Balls of 40 mm climb a ball launcher's riser and bend forward into its head. The elbow that guides them turns on the riser and carries the head's tilt joint. It is split down the middle; this is the left half.

Datum: the riser's axis, y to the rear, z from the fold hinge.

- Riser: its 50 mm journal ends at z = 116 under a 2 mm thrust washer. Two sleeves, 54 mm outside and 10 long, start at z = 80 and 105.5.
- Case: fixed to the riser, round the neck. Its roof, at z = 122 to 124.5, has a 56 mm hole for the elbow's tube and keeps the elbow on the riser.
- A toothed ring of 60 mm bore turns the elbow; it sits at z = 106.5 to 114.5, with a hoop down to 80.7. The bore narrows downward with 0.6° of draft. At the front the ring has a keyway 4.1 mm wide and 1.6 deep.
- Tilt axis: across, at y = -52, z = 155, with an M6 stud. The head's cheeks leave 8.2 mm between them. A 3.5 mm stop screw, 17 mm from the axis and 10° above the rearward direction when the head is level, travels from 25° up to 30° down.
- The head's curved tongue, 49 mm outside, slides in the bend on a 52 mm radius. With the head level it ends 26° above the rearward direction, and the neck that joins it to the cheeks starts at 62°.
- Right half: passes 2.9 mm screws at (y, z) = (-40, 133) and (-7.8, 225.8).
- A 5 mm cable is clipped to this side.
- Leaning load: 21 N m on the tilt stop.

Yearly need: 3,000.

The stop decides the material. 21 N m at 17 mm is 1,235 N, borne by a 3.5 mm screw on 8 mm of web, of which this half gives 4: 44 MPa. Glass-filled nylon takes that; ABS wouldn't.

The bend's bore is 49.6 mm, for the tongue to slide in, with a 2.7 mm wall. Below the tongue that bore is too wide, and balls would zigzag. Up to the tilt axis's height, a rib in each half leaves a ball only 3.6 mm of play fore and aft, though 7.6 mm sideways, and sends it into the bend on the outside, where the queue holds it; its foot is a ramp, so a rising ball isn't caught.

The neck has ridges beside the sleeves' seats and a lip over the thrust washer. It needs no screws: the ring's hoop slides over both halves and snaps behind two short barbs, front and rear, and a key passes the drive.

The web carries a curved slot for the stop screw. This half takes the threads of both joining screws, and has a boss for the cable's clip. A lip along the rear seam lines up the ball path.

CAD program (build123d, mm):

```python
"""Elbow left."""

import math
from build123d import *

DUCT = 43.6  # bore of the moulded ball ducts
DRAFT = 1
BARB_HALF = 4  # a barb under a ring is short, so that the ring goes oval over it
SCREW_PASS, SCREW_PILOT, SCREW_WELL, SCREW_BOSS = 3.2, 2.3, 6.2, 7  # for 2.9 mm tapping screws
SPIGOT_D, SPIGOT_H, LAP_H = 5.8, 1.2, 1.5  # they locate half shells on each other
TILT_UP = 25
TILT_DOWN = 30
RISER_H = 116
GEAR_Z = 106.5
GEAR_W = 8
SLEEVE_D, SLEEVE_L, SLEEVE_Z, THRUST_T = 54, 10, (80, 105.5), 2
NECK_D = 60
NECK_Z = 78
HOOP_Z = 80.7
NECK_BARB = 0.6
TILT_H, TILT_R, ELBOW_D, ELBOW_BORE, ELBOW_ARC = 155, 52, 55, 49.6, 64.5
WEB_T, WEB_R, WEB_SCREW, WEB_SEAT, STOP_R, STOP_LEAD = 4, 13, (-40, 133), 3, 17, 80
GUIDE_X, GUIDE_Y, GUIDE_T, GUIDE_RAMP = 10.2, -16, 1.8, 17  # the balls' guide ribs in the elbow
BACK_SCREW_R, BACK_SCREW_TURN = 83.5, 58
CLIP_R, CLIP_TURN, CLIP_SEAT = 70, 42, 27
STOP_PASS = 3.8
THROAT_TURN = 62
PX = (1, 0, 0)
NX = (-1, 0, 0)
PZ = (0, 0, 1)
CUT, KEEP = Mode.SUBTRACT, Mode.INTERSECT
LEFT, RIGHT = 1, -1
MATE = {LEFT: Mode.ADD, RIGHT: CUT}


def tan(degrees):
    return math.tan(math.radians(degrees))


def polar(r, degrees, about=(0, 0)):
    return about[0] + r * math.cos(math.radians(degrees)), about[1] + r * math.sin(math.radians(degrees))


def outline(points):
    """A closed outline through (u, v) or (u, v, corner radius)."""
    with BuildSketch() as sketch:
        Polygon(*[p[:2] for p in points], align=None)
        for u, v, r in (p for p in points if len(p) == 3):
            fillet(sketch.vertices().sort_by_distance((u, v, 0))[0], r)
    return sketch.sketch


def rect(u0, u1, v0, v1):
    return (u0, v0), (u1, v0), (u1, v1), (u0, v1)


def prism(plane, points, length, draft=DRAFT):
    """An outline drawn out from a plane; it narrows by the draft as it goes."""
    with BuildPart() as body:
        with BuildSketch(plane):
            add(outline(points))
        extrude(amount=length, taper=draft)
    return body.part


def across(points, x0, x1, draft=DRAFT):
    """A (y, z) outline drawn from x0 to x1."""
    return prism(Plane.YZ.offset(x0), points, x1 - x0, draft)


def pin(at, way, d, length, draft=DRAFT):
    """A boss, peg or cored hole: d across at its root, narrowing by the draft."""
    plane = Plane(at, z_dir=way)
    return Solid.make_cone(d / 2, d / 2 - length * tan(draft), length, plane) if draft else Solid.make_cylinder(d / 2, length, plane)


def turned(points, plane=Plane.XY):
    """An (r, height) outline turned about the plane's normal."""
    with BuildPart() as body:
        with BuildSketch(Plane(plane.origin, x_dir=plane.x_dir, z_dir=-plane.y_dir)):
            add(outline(points))
        revolve(axis=Axis(plane.origin, plane.z_dir))
    return body.part


def screw_hole(y, z, side, depth=9):
    """Between two half shells: the right one passes the screw, the left one takes its thread."""
    return pin((-SPIGOT_H, y, z), PX, SCREW_PASS + 0.1 if side == RIGHT else SCREW_PILOT + 0.1, depth + SPIGOT_H, 0.6)


def spigot(y, z, side):
    """Round such a screw: a spigot on the left half, and its socket in the right one."""
    return pin((0, y, z), NX, SPIGOT_D, SPIGOT_H, 8) if side == LEFT else pin((0, y, z), PX, SPIGOT_D + 0.06, SPIGOT_H + 0.1, 8)


def lap(seams, side):
    """Along a duct's seam: a lip on the left half, and its rebate in the right one. seams gives the lines so far outside the bore."""
    out, wide, high = (0.7, 1.2, -LAP_H) if side == LEFT else (0.45, 1.8, LAP_H + 0.2)
    with BuildPart() as lip:
        with BuildSketch(Plane.YZ):
            for seam in seams(out):
                SlotArc(seam, wide)
        extrude(amount=high)
    return lip.part


def arc(centre, r, start, end):
    return Edge.make_three_point_arc(*[polar(r, a, centre) for a in (start, (start + end) / 2, end)])


def handed(half, side):
    return half if side == LEFT else mirror(half, Plane.YZ)


NECK_KEY = 4
HOOP_L = GEAR_Z - HOOP_Z
HOOP_R = NECK_D / 2 - HOOP_L * tan(0.6)  # the neck tapers with the hoop's draft


def torus_arc(d, centre, start, sweep):
    """A length of tube of the tilt joint's radius, from an angle above the rearward direction."""
    plane = Plane(Pos(0, *centre) * Rot(start, 0, 0))
    with BuildPart() as tube:
        with BuildSketch(plane):
            with Locations((0, TILT_R)):
                Circle(d / 2, mode=Mode.ADD)
        revolve(axis=Axis((0, *centre), PX), revolution_arc=sweep)
    return tube.part


def mouth_bevel(mouth, d, long=3.2):
    """The lead-in at a tube's end; the plane's normal points out of it."""
    return turned([(0, 1), (d / 2 - 0.8, 1), (d / 2 - 0.8, 0), (d / 2 - 4, -long), (0, -long)], mouth)


TILT_AXIS = (-TILT_R, TILT_H)
BACK_SCREW = polar(BACK_SCREW_R, BACK_SCREW_TURN, TILT_AXIS)
ELBOW_MOUTH = Plane(Pos(0, *polar(TILT_R, ELBOW_ARC, TILT_AXIS)) * Rot(ELBOW_ARC, 0, 0))
RELIEF_TURN = THROAT_TURN - TILT_UP
ELBOW_CLIP_AT = polar(CLIP_R, CLIP_TURN, TILT_AXIS)


def mouth_relief():
    """The mouth is cut back on the inside of the bend, and makes room for the head's neck when the head is raised."""
    corners = ((20, RELIEF_TURN), (31.6, RELIEF_TURN, 2), (32.4, ELBOW_ARC + 3), (20, ELBOW_ARC + 3))
    return across([(*polar(r, a, TILT_AXIS), *corner) for r, a, *corner in corners], 0, ELBOW_D / 2, -DRAFT)


def ball_guide(foot):
    """The bore is wide for the head's tongue. Below the bend a rib in each half narrows it fore and aft to the duct's size, and sends the balls into the bend on the outside."""
    start, wall, top = math.sqrt((DUCT / 2) ** 2 - GUIDE_Y ** 2), DUCT / 2 - 2, TILT_H - 0.5
    edge = ((start, foot), (wall, foot), (wall, TILT_H), (GUIDE_X, TILT_H), (GUIDE_X, foot + GUIDE_RAMP))
    with BuildPart() as rib:
        add(across(rect(GUIDE_Y - GUIDE_T, GUIDE_Y, foot - 1, top), wall, GUIDE_X - 1, 0.6))
        add(prism(Plane.XZ, edge, ELBOW_D / 2, 0), mode=KEEP)
    return rib.part


side = LEFT

r, seat, shoulder = NECK_D / 2, SLEEVE_D / 2 + 0.02, RISER_H + THRUST_T
low, high = SLEEVE_Z
stop, top = GEAR_Z + GEAR_W, low + SLEEVE_L
sector_seat = [(HOOP_R, HOOP_Z), (r, GEAR_Z), (r, stop), (r + 1.2, stop + 0.15), (r + 1.2, stop + 1), (r, stop + 2.5)]  # it ends at a collar
barb = [(seat + 1, NECK_Z + 0.1), (HOOP_R - 0.5, NECK_Z + 0.1), (HOOP_R + NECK_BARB, HOOP_Z - 0.6), (HOOP_R + NECK_BARB, HOOP_Z - 0.2), (seat + 1, HOOP_Z - 0.2)]
outside = [(HOOP_R - 0.5, NECK_Z), (HOOP_R, NECK_Z + 1.5), *sector_seat, (r, shoulder + 1), (ELBOW_D / 2, shoulder + 3.3), (ELBOW_D / 2, TILT_H)]
thrust_lip = [(ELBOW_BORE / 2, shoulder + 5), (DUCT / 2, shoulder + 2), (DUCT / 2, shoulder + 0.5), (seat - 1.2, shoulder)]
upper_groove = [(seat, shoulder), (seat, high), (seat - 1, high - 0.2), (seat - 1, high - 1.5), (seat, high - 2.5)]
lower_groove = [(seat, top + 2.5), (seat - 1, top + 1.5), (seat - 1, top + 0.2), (seat, top), (seat, low), (seat - 1, low - 0.2)]
inside = [(ELBOW_BORE / 2, TILT_H), *thrust_lip, *upper_groove, *lower_groove, (seat - 1, NECK_Z + 0.4), (seat - 0.4, NECK_Z)]
with BuildPart() as half:
    add(torus_arc(ELBOW_D, TILT_AXIS, 0, ELBOW_ARC))
    add(mouth_relief(), mode=CUT)
    with BuildSketch(Plane.YZ):
        add(outline([(-25, shoulder + 8), (-47, shoulder + 8, 3), polar(WEB_R, -100, TILT_AXIS), polar(WEB_R, ELBOW_ARC, TILT_AXIS),
            (*polar(26, ELBOW_ARC, TILT_AXIS), 2), polar(26.8, RELIEF_TURN + 12, TILT_AXIS), polar(26.8, RELIEF_TURN - 2, TILT_AXIS), (-20, TILT_H + 10)]))
        with Locations(TILT_AXIS):
            Circle(WEB_R)
    extrude(amount=WEB_T, taper=DRAFT)
    lug = [polar(BACK_SCREW_R + out, BACK_SCREW_TURN + turn, TILT_AXIS) for out, turn in ((-6, -4), (4.6, -3.1), (4.6, 3.1), (-6, 4))]
    add(across([lug[0], (*lug[1], 4), (*lug[2], 4), lug[3]], 0, WEB_SEAT))  # the rear screw's lug
    add([torus_arc(ELBOW_BORE, TILT_AXIS, 0, ELBOW_ARC + 5), pin((0, 0, shoulder), PZ, ELBOW_BORE + 1, TILT_H - shoulder, 0)], mode=CUT)
    add(turned(outside + inside))
    add(ball_guide(shoulder + 2))
    add(turned(barb) & across(rect(-40, 40, NECK_Z - 1, HOOP_Z + 1), 0, BARB_HALF + 2))
    add(across(rect(-r - 1.4, 1 - r, GEAR_Z + 0.5, stop + 0.5), 0, NECK_KEY / 2, 0))  # key for the toothed ring
    if side == LEFT:
        add([pin((0, *WEB_SCREW), PX, SCREW_BOSS, 7), pin((0, *BACK_SCREW), PX, SCREW_BOSS - 0.4, 7)])
        add(pin((CLIP_SEAT, *ELBOW_CLIP_AT), NX, SCREW_BOSS, 12, -DRAFT) - torus_arc(ELBOW_BORE + 1, TILT_AXIS, 0, ELBOW_ARC))  # for the head cable's clip
        add(pin((CLIP_SEAT, *ELBOW_CLIP_AT), NX, SCREW_PILOT + 0.1, 7.2, 0.6), mode=CUT)
    else:
        add(pin((WEB_SEAT, *WEB_SCREW), PX, SCREW_WELL, WEB_T, -DRAFT), mode=CUT)
    add([pin((0, *TILT_AXIS), PX, 6.15, WEB_T, 0.6), mouth_bevel(ELBOW_MOUTH, ELBOW_D)], mode=CUT)
    with BuildSketch(Plane.YZ):  # the stop screw runs in this slot
        with BuildLine(mode=Mode.PRIVATE) as path:
            CenterArc(TILT_AXIS, STOP_R, 90 - TILT_UP - STOP_LEAD + 0.5, TILT_UP + TILT_DOWN - 1)
        SlotArc(path.wire(), STOP_PASS)
    extrude(amount=WEB_T, taper=0.6, mode=CUT)
    split(bisect_by=Plane.YZ)
    back = lambda out: [Edge.make_line((ELBOW_BORE / 2 + out, shoulder + 8), (ELBOW_BORE / 2 + out, TILT_H - 2)),
        arc(TILT_AXIS, TILT_R + ELBOW_BORE / 2 + out, 1, BACK_SCREW_TURN - 5)]
    add([lap(back, side), spigot(*WEB_SCREW, side), spigot(*BACK_SCREW, side)], mode=MATE[side])
    add([screw_hole(*WEB_SCREW, side), screw_hole(*BACK_SCREW, side)], mode=CUT)

result = handed(half.part, side)
```
